- Closes the filler of a 10-litre spray tank, and lets air in as the pump draws up to 2.5 L/min. Opened by a gloved hand at every refill.
- Datum: the neck's foot on the tank, z along the neck, which leans 18 degrees.
- Neck: 96 mm outside, 80 inside, 20 high. Its right-hand ridge thread is 99.6 mm over the crest, pitch 5, one and a half turns, starting at z = 6.3.
- Gasket: sponge ring, 96 x 80 x 4 mm, stuck inside the cap. It seals when squeezed by 1.4 mm, which takes about 150 N.
- Air valve: rubber duckbill with a flange 8 mm across and 1.3 thick and a body of 6.6 mm. It hangs inward and must be replaceable without tools.
- Nothing may touch the tank round the neck's foot.
- Farm chemicals, sun. 200 a year.

An inside thread needs an unscrewing core in a mould, which 200 caps a year will not repay. I print the cap in PA12 powder and seal its pores against the liquid.

The skirt's bore is 100.6 mm, 0.5 mm clear of the neck's thread all round. The cap's own ridge comes in to 97 mm, so the two overlap by 1.3 mm per side. At 150 N on the gasket and a friction of 0.2, the thread takes about 1.8 N m, plus the gasket's drag. For that, a wet glove gets a 110 mm rim with 14 shallow flutes, 2 mm deep. The skirt ends 2.6 mm above the tank when closed.

The crown is 3 mm thick, with a boss 2 mm higher in the middle. Under it the valve's flange snaps into an 8 mm groove behind a 6.8 mm lip, and pulls out by hand. A 2 mm vent leads to it; 2.5 L/min passes at about 13 m/s, a loss of a few millibar.

The model, in CadQuery:

```python
"""Filler cap. The origin lies under the crown, on the gasket."""

import cadquery as cq

NECK_D = 96
NECK_H = 20
NECK_PITCH, NECK_TURNS, THREAD_FROM, THREAD_HIGH, THREAD_CREST, THREAD_PLAY = 5, 1.5, 6.3, 1.8, 1.2, 0.5  # the cap's thread
CAP_D, CAP_H, CAP_T, CAP_FLUTES, CAP_FLUTE_R, CAP_FLUTE_DEEP, CAP_DRAFT = 110, 23, 3, 14, 26, 2, 1
GASKET_T, GASKET_SQUEEZE, VENT_D = 4, 1.4, 2  # closed-cell EPDM sponge, which a hand shuts with about 150 N
VALVE_FLANGE_D = 8
VALVE_FLANGE = 1.3
VALVE_D = 6.6
VALVE_Z = 2
CAP_SEAT, CAP_BORE = NECK_H + GASKET_T - GASKET_SQUEEZE, NECK_D + 2 * (THREAD_HIGH + THREAD_PLAY)


def turned(profile):
    """Revolves a profile of (diameter, place along the axis)."""
    points = [(d / 2, h) for d, h in profile]
    return cq.Workplane("XZ").polyline(points).close().revolve(360, (0, 0, 0), (0, 1, 0))


def thread_ridge(crest_r, root_r, z, turns):
    """A right-hand trapezoidal ridge that starts 20 degrees past +x at the height z, in half turns."""
    crest, root = THREAD_CREST / 2, THREAD_CREST / 2 + abs(root_r - crest_r) / 2
    section = [(crest_r, z - crest), (crest_r, z + crest), (root_r, z + root), (root_r, z - root)]
    helix = cq.Wire.makeHelix(NECK_PITCH, NECK_PITCH / 2, crest_r, cq.Vector(0, 0, z))
    half = cq.Workplane("XZ").polyline(section).close().sweep(cq.Workplane(obj=helix), isFrenet=True).val()
    return cq.Workplane().newObject(
        [half.moved(cq.Location((0, 0, k * NECK_PITCH / 2), (0, 0, 1), 180 * k + 20)) for k in range(round(2 * turns))]
    )


rim = CAP_T - CAP_H
plan = (
    cq.Sketch()
    .circle(CAP_D / 2)
    .parray(CAP_D / 2 + CAP_FLUTE_R - CAP_FLUTE_DEEP, 180 / CAP_FLUTES, 360, CAP_FLUTES)
    .circle(CAP_FLUTE_R, mode="s")
    .reset()
    .clean()
)
cap = cq.Workplane("XY", origin=(0, 0, rim)).placeSketch(plan).extrude(CAP_H, taper=CAP_DRAFT)
cap = cap.cut(turned([(CAP_D - 7, CAP_T), (CAP_D + 2, CAP_T), (CAP_D + 2, CAP_T - 4.5)]))
cap = cap.cut(turned([(0, rim), (CAP_BORE + 0.4, rim), (CAP_BORE, -1), (CAP_BORE - 2, 0), (0, 0)]))
under = THREAD_CREST + (THREAD_HIGH - THREAD_PLAY) / 2 + 0.05  # its flank lies under the neck's
cap = cap.union(thread_ridge(NECK_D / 2 + THREAD_PLAY, CAP_BORE / 2 + 0.4, THREAD_FROM - CAP_SEAT - under, NECK_TURNS))
cap = cap.union(turned([(0, CAP_T), (26, CAP_T), (22, CAP_T + 2), (0, CAP_T + 2)]))  # boss round the vent
cap = cap.cut(
    turned([(0, 0), (VALVE_D + 1, 0), (VALVE_D + 0.2, 0.4), (VALVE_D + 0.2, VALVE_Z - VALVE_FLANGE + 0.2), (VALVE_FLANGE_D, VALVE_Z - VALVE_FLANGE + 0.2),
            (VALVE_FLANGE_D, VALVE_Z), (0, VALVE_Z)])
)  # the valve's flange snaps in behind a lip
cap = cap.union(turned([(72, CAP_T), (78, CAP_T), (76, CAP_T + 1), (74, CAP_T + 1)]))  # ring
spokes = cq.Workplane("XY", origin=(0, 0, CAP_T)).polarArray(25, 180, 360, 3).rect(26, 3).extrude(0.8)  # three spokes
cap = cap.union(spokes)
cap = cap.cut(cq.Workplane("XY").circle(VENT_D / 2).extrude(CAP_H))

result = cap
```
